When a quadcopter noses into a wall or the ground, this piece should wear instead of the 2 mm plate above it. It sits under the plate's nose, whose blunt front edge is 77 mm ahead of the aircraft's centre in the middle and about 33 mm wide. Two M3 screws come up through it and the plate at 12 mm either side of the middle, 70.5 mm ahead of the centre, into standoffs; their button heads are 5.7 mm across and 1.65 mm high. A camera lens above reaches 76.3 mm ahead at most. The ground lies 4.5 mm below the plate's underside when the aircraft stands. Knocks and abrasion are the only loads, and with one on every kit 4,000 are made a year.

I mould it in PA6, which takes knocks and scraping and is cheap to replace.

The body is 4 mm deep, 0.5 mm short of the ground, so the aircraft doesn't stand on it. A lip 2 mm high and about 1.7 mm thick rises over the plate's front edge across the middle 29 mm. It brings the nose to 78.7 mm, ahead of both plate and lens.

The screw heads bear on seats 2 mm thick, in pockets 2 mm deep that hide their 1.65 mm height from the ground. Between the screws a 14 mm wide hollow, cored 2 mm deep from the plate side, leaves a 2 mm floor and avoids a thick lump that would sink. The outer sides have 3 degrees of draft and the lower edge is rounded.

CAD program (CadQuery, mm):

```python
"""Bumper. z = 0 bears under the bottom plate; the lip covers its front edge."""

import cadquery as cq

PLATE = 2
SKID_H = 6.5
M3_MOULDED = 3.4
HEAD_ROOM = 6.6
DRAFT, CORE_R, ROOT_R = 1, 0.6, 0.4
NOSE_POST = (12, -70.5)
BOTTOM = [(0, -77.8, 45), (16.5, -74.6, 3), (17.5, -42, 35), (23, -29, 12), (32, -25, 5), (32, -15, 5), (19, -2, 9), (28.5, 15, 6),
          (27, 24, 6), (19, 34, 4), (11.5, 32, 4), (5, 20, 6)]
BUMPER_H, BUMPER_SEAT, BUMPER_LIP, BUMPER_DRAFT = 4, 2, 14.5, 3
BUMPER = [(0, -79.5, 45), (16.5, -76.4, 3), (16.5, -66, 3.5)]
BUMPER_CORE = [(7, -75, 1.5), (7, -68.3, 1.5)]


def outline(corners):
    """A flat, closed wire through corners (x, y, radius)."""
    points = [cq.Vector(x, y, 0) for x, y, r in corners]
    face = cq.Face.makeFromWires(cq.Wire.makePolygon(points, close=True))
    for x, y, r in corners:
        corner = cq.selectors.NearestToPointSelector((x, y, 0))
        face = face.fillet2D(r, corner.filter(face.Vertices()))
    return face.outerWire()


def drafted(corners, depth, edge, angle=DRAFT):
    """A block under z = 0 that narrows toward its bottom, where its edge is rounded."""
    return (
        cq.Workplane("XY")
        .add(outline(corners))
        .toPending()
        .extrude(-depth, taper=angle)
        .faces("<Z")
        .edges()
        .fillet(edge)
    )


def flipped(corners):
    return [(-c[0], *c[1:]) for c in corners]


def about_y(half):
    """Corners or holes of both sides, from those at +x."""
    return half + flipped([c for c in half[::-1] if c[0]])


NOSE_POSTS = about_y([NOSE_POST])


def head_pockets(seat):
    """Room for button heads that bear seat below z = 0."""
    return (
        cq.Workplane("XY", origin=(0, 0, -seat))
        .pushPoints(NOSE_POSTS)
        .circle(HEAD_ROOM / 2)
        .extrude(-SKID_H, taper=-DRAFT)
        .faces(">Z")
        .edges()
        .fillet(ROOT_R)
    )


lip = (
    cq.Sketch()
    .face(outline(about_y(BUMPER)))
    .face(outline(about_y(BOTTOM)), mode="s")
    .rect(2 * BUMPER_LIP, 200, mode="i")
)
holes = cq.Workplane("XY").pushPoints(NOSE_POSTS).circle(M3_MOULDED / 2).extrude(-BUMPER_H)

bumper = (
    drafted(about_y(BUMPER), BUMPER_H, edge=0.6, angle=BUMPER_DRAFT)
    .union(cq.Workplane("XY").placeSketch(lip).extrude(PLATE, taper=DRAFT))
    .cut(drafted(about_y(BUMPER_CORE), BUMPER_H - BUMPER_SEAT, edge=CORE_R))
    .cut(head_pockets(BUMPER_SEAT))
    .cut(holes)
)

result = bumper
```
